Cover plate for the front top of a prosthetic knee, to keep dirt and fingers out of the gap between knee head and shin cover. Heights and distances are from the knee axis.
- Fixed to the head's flat top, 14 mm up, at two M3 threads 34.5 mm ahead and 11.5 mm to each side.
- A round socket adapter, 46 mm across, stands over a point 6 mm ahead of the axis. It tilts 7° fore and aft and 7° sideways, both at once, about that point at axis height, and its lower edge is about 21 mm up. While its set screws are slack it also turns 3° either way.
- The adapter's front set screw, 8 mm across, must stay clear.
- The plate turns 135° with the head. The shin's cheeks reach 18 mm up, and its front brow 17 mm.
- The shin cover's inside is about 50 mm ahead and 37 mm to each side.
- Outdoors, with knocks but no working load.
- 2,000 a year.

The plate has to float above the shin's cheeks and still be screwed to a face 4 mm below their tops. I mould it in ASA as a 2.2 mm plate with its underside 19.8 mm up, 1.8 mm over the cheeks. Two hollow legs, 7 mm thick at the root, stand on the head and take button-head M3 screws.

The plate reaches 49 mm ahead and 35.5 mm to each side, just inside the cover, with 31 mm front corners. It ends 13.5 mm ahead of the axis.

The adapter sets the cut-out. At 7° its collar leans out to 25.9 mm at the plate's upper face, so the cut-out is 52.4 mm across. Both tilts at once make 9.9° on the diagonal, where the collar leans out to 27.2 mm and would hit a round cut-out of that size by 1 mm. So it is a square with 23 mm corner radii, which reaches 27.5 mm there.

A slot runs on forward for the set screw. It is 15 mm wide, because the screw, backed off 3.5 turns for tilting, swings 3 mm sideways and 1.5 mm more as the slack adapter turns, and reaches 7.1 mm from the middle at the plate's upper face. It would overrun the edge of an 8 mm slot by 3.1 mm. Its end comes 27.8 mm ahead of the adapter's middle, where a fully round slot end would narrow to 6.7 mm from the middle, so the slot has 4 mm corner radii instead. The side set screws swing forward as far, to 13.1 mm ahead of the axis, so the plate ends just ahead of them.

The head's M3 threads lie 3.6 mm from the edge of this cut-out. Countersinks would leave only 0.3 mm of wall there, so the screws have button heads, and the wall beside their 3.4 mm holes is 1.9 mm. The heads are 5.7 mm across and stand 1.7 mm above the plate. They begin 11.5 − 2.85 = 8.65 mm from the middle, and the front set screw comes to 3 + 1.5 + 4 = 8.5 mm at its widest, so it passes between them.

The legs taper 3° so that they leave the mould. The upper edges are rounded to 0.8 mm, and there is a small raised land near the front.

The model, in OpenSCAD:

```openscad
// Knee cap.

$fn = 96;
eps = 0.01;

PYRAMID_SEAT = 14;
COLLAR_D = 46;
PYRAMID_X = -6;
KNEE_CAP = [[-49, -35.5, 31], [-13.5, -35.5, 3], [-13.5, 35.5, 3], [-49, 35.5, 31]];
KNEE_CAP_LAND = [-45.5, -40, -8, 8, 1.5];
KNEE_CAP_LAND_RISE = 0.6;
KNEE_CAP_Z = [19.8, 22];
KNEE_CAP_SCREWS = [[-34.5, -11.5], [-34.5, 11.5]];

low = KNEE_CAP_Z[0];
top = KNEE_CAP_Z[1];
rim = 0.8;  // fillet round the top
rim_steps = 8;

function rim_inset(i) = rim * (1 - cos(90 * i / rim_steps));
function rim_z(i) = top - rim + rim * sin(90 * i / rim_steps);

// The quarter disc that rounds one corner (u, v, radius) of an outline, on the low (-1) or high (1) side in x.
module corner(c, side) {
    r = c[2];
    translate([c[0] - side * r, c[1] - sign(c[1]) * r])
        intersection() {
            circle(r, $fn = 180);
            translate([side > 0 ? 0 : -r, c[1] > 0 ? 0 : -r]) square(r);
        }
}

module outline() {
    hull() {
        corner(KNEE_CAP[0], -1);
        corner(KNEE_CAP[1], 1);
        corner(KNEE_CAP[2], 1);
        corner(KNEE_CAP[3], -1);
    }
}

// A rounded rectangle (u0, u1, v0, v1, radius), grown by g0 at its foot and g1 at its head.
module oblong(b, h, g0 = 0, g1 = 0) {
    r = b[4];
    hull()
        for (u = [b[0] + r, b[1] - r], v = [b[2] + r, b[3] - r])
            translate([u, v, 0]) cylinder(h = h, r1 = r + g0, r2 = r + g1);
}

// A cut-out through the plate that flares into the fillet round its top edge.
module cutout(length, width, radius) {
    b = [PYRAMID_X - length / 2, PYRAMID_X + length / 2, -width / 2, width / 2, radius];
    translate([0, 0, low - eps]) oblong(b, top - low + 2 * eps);
    // each step of the flare runs on up through the top
    for (i = [0 : rim_steps - 1])
        hull() {
            translate([0, 0, rim_z(i)])
                oblong(b, rim_z(i + 1) - rim_z(i), rim_inset(i), rim_inset(i + 1));
            translate([0, 0, rim_z(i + 1)])
                oblong(b, top + eps - rim_z(i + 1), rim_inset(i + 1), rim_inset(i + 1));
        }
}

module plate() {
    difference() {
        hull()
            for (i = [0 : rim_steps])
                translate([0, 0, low])
                    linear_extrude(rim_z(i) - low)
                        offset(delta = -rim_inset(i)) outline();
        cutout(COLLAR_D + 6.4, COLLAR_D + 6.4, COLLAR_D / 2, $fn = 180);  // clears the collar at both tilts at once
        cutout(COLLAR_D + 18, 15, 4);  // clears the front set screw, backed off, at both tilts
    }
}

difference() {
    union() {
        plate();
        translate([0, 0, top - eps])
            oblong(KNEE_CAP_LAND, KNEE_CAP_LAND_RISE + eps, eps * tan(20), -KNEE_CAP_LAND_RISE * tan(20));
        for (p = KNEE_CAP_SCREWS)
            translate([p[0], p[1], PYRAMID_SEAT])
                cylinder(h = low - PYRAMID_SEAT + eps, r1 = 7 / 2 - (low - PYRAMID_SEAT) * tan(3), r2 = 7 / 2 + eps * tan(3));
    }
    // for button heads: the cut-out leaves no room for countersinks
    for (p = KNEE_CAP_SCREWS)
        translate([p[0], p[1], PYRAMID_SEAT - eps]) {
            cylinder(h = top - PYRAMID_SEAT + 2 * eps, d = 3.4);
            cylinder(h = low - PYRAMID_SEAT + eps, r1 = 3.4 / 2 + (low - PYRAMID_SEAT + eps) * tan(1), r2 = 3.4 / 2);
        }
}
```
